A clean-room laser machine stands on a welded frame with four upright legs of 80 mm square steel tube, 5 mm thick, with outer corners rounded to 8 mm; each leg's open upper end has to be closed. Measured from that end face and the tube's axis, a granite block lies 55 mm above, and sheet-metal corner posts lie flat on two of the leg's outer faces and run up past its end, so neither the closure nor its joint may stand outside the 80 mm outline. Nothing rests on it, the frame is painted as one piece, and 240 are needed a year.

The brief asks for a lid that carries nothing and adds nothing to the leg's outline. I cut it by laser from 3 mm S235, which welds readily to the steel tube and is then painted with the frame.

It is 76 mm square with 6 mm corners, so its edge runs 2 mm inside the tube's edge all the way round. That ledge takes a fillet weld. A full 80 mm plate would put the weld on the outer faces, where the posts must lie flat.

The tube's opening is 80 - 2 x 5 = 70 mm, so the cap still rests on 3 mm of wall on every side. With no load to carry, 3 mm of thickness is enough. A 6.5 mm hole goes through the middle.

The part in CadQuery (millimetres):

```python
"""Leg cap."""

import cadquery as cq

TUBE, TUBE_R, VENT = 80, 8, 6.5

result = (
    cq.Workplane("XY")
    .rect(TUBE - 4, TUBE - 4)
    .extrude(3)
    .edges("|Z")
    .fillet(TUBE_R - 2)
    .faces(">Z")
    .workplane()
    .hole(VENT)
)
```
